This plate is the fixed upper half of a small robot's swivel caster, and at worst it carries the whole loaded robot, 8 N, through a ring of seventeen 3 mm steel balls. From the swivel's axis, with z = 0 at its underside, the balls run on an 18 mm circle with their centres at z = 0.5 mm, a rivet with a 4.8 mm tail is clenched on top to a head 8 mm across, and the turning fork's top lies at z = -0.6 mm. Four M3 screws at (±11.5, ±14.5) mm hold it against spacers 4.7 mm across flats, the deck is 13 mm above z = 0, and 40,000 are needed a year for dry indoor use.

A ball race, a rivet seat and four screw holes can all come from one strip of sheet at this volume, so I blank and press the plate from 1 mm DC01 steel and plate it with zinc.

The race is a groove pressed 2 mm upward, with sides sloping at 32 degrees. The balls' tops reach z = 2, so they sit in it and are held on their circle. The sheet inside the race stays flat out to a radius of about 4.8 mm, enough for the 8 mm rivet head. The rivet's hole is 4.9 mm.

Outside the race a ledge 1 mm high runs out to 26 mm across, and beyond it the flange is flat again for the spacers. The screw holes are 3.6 mm, which lets all four screws find their threads. The outline is 32 x 38 mm with rounded corners and leaves 2.7 mm between each hole and the edge. Its two short ends are scooped by 2 mm.

The model, in CadQuery:

```python
"""Caster plate."""

from math import cos, radians, sin, tan
import cadquery as cq

PLAY = 0.2  # the rivet's hole is wider than its tail by half of this
STEEL = 1
PLATE_L, PLATE_W, PLATE_R, PLATE_SCOOP, PLATE_SCOOP_R = 32, 38, 4.5, 2, 22
PLATE_PITCH, PLATE_HOLE = (23, 29), 3.6
RACE_D, RACE_SLOPE, PLATE_RACE_H, PLATE_RACE_R = 18, 32, 2, 1.6
LEDGE_D, LEDGE_H, PRESS_R = 26, 1, 1
KING_TAIL_D = 4.8
PLATE_HOLES = [(a * PLATE_PITCH[0] / 2, b * PLATE_PITCH[1] / 2) for a in (-1, 1) for b in (-1, 1)]


def plate_sheet(reach=PLATE_W):
    """The plate's sheet as pressed: a flat middle, the raceway, a ledge round it and the flange."""
    slope = tan(radians(RACE_SLOPE))
    apex = PLATE_RACE_H + PLATE_RACE_R * (1 / cos(radians(RACE_SLOPE)) - 1)
    corners = [(RACE_D / 2 - apex / slope, 0, PRESS_R + STEEL), (RACE_D / 2, apex, PLATE_RACE_R), (RACE_D / 2 + (apex - LEDGE_H) / slope, LEDGE_H, PRESS_R + STEEL),
               (LEDGE_D / 2, LEDGE_H, PRESS_R), (LEDGE_D / 2 + LEDGE_H / slope, 0, PRESS_R + STEEL)]
    angles = [radians(a) for a in (0, RACE_SLOPE, -RACE_SLOPE, 0, -RACE_SLOPE, 0)]

    # the ends of each bend, on the underside and on the top of the steel
    under, top = [], []
    for (x, z, r), a, b in zip(corners, angles, angles[1:]):
        t = r * tan(abs(b - a) / 2)
        start = (x - t * cos(a), z - t * sin(a))
        end = (x + t * cos(b), z + t * sin(b))
        under.append((start, end))
        top.append(((start[0] - STEEL * sin(a), start[1] + STEEL * cos(a)),
                    (end[0] - STEEL * sin(b), end[1] + STEEL * cos(b))))

    profile = cq.Workplane("XZ").moveTo(0, 0)
    for start, end in under:
        profile = profile.lineTo(*start).tangentArcPoint(end, relative=False)
    profile = profile.lineTo(reach, 0).lineTo(reach, STEEL)
    for start, end in reversed(top):
        profile = profile.lineTo(*end).tangentArcPoint(start, relative=False)
    return profile.lineTo(0, STEEL).close().revolve(360, (0, 0), (0, 1))


def plate_blank(height):
    scoop_y = PLATE_W / 2 + PLATE_SCOOP_R - PLATE_SCOOP
    scoops = cq.Workplane("XY").pushPoints([(0, -scoop_y), (0, scoop_y)]).circle(PLATE_SCOOP_R).extrude(height)
    return (
        cq.Workplane("XY")
        .rect(PLATE_L, PLATE_W)
        .extrude(height)
        .edges("|Z")
        .fillet(PLATE_R)
        .cut(scoops)
        .edges("|Z")
        .filter(lambda e: abs(e.Center().x) < PLATE_L / 2 - PLATE_R - 0.1 and abs(e.Center().y) > PLATE_W / 2 - 0.01)
        .fillet(PLATE_R)
    )


king_hole = cq.Workplane("XY").circle((KING_TAIL_D + PLAY / 2) / 2).extrude(STEEL, both=True)
plate_holes = cq.Workplane("XY").pushPoints(PLATE_HOLES).circle(PLATE_HOLE / 2).extrude(2 * STEEL)

plate = (
    plate_blank(STEEL + PLATE_RACE_H + 1)
    .intersect(plate_sheet())
    .cut(king_hole)
    .cut(plate_holes)
)

result = plate
```
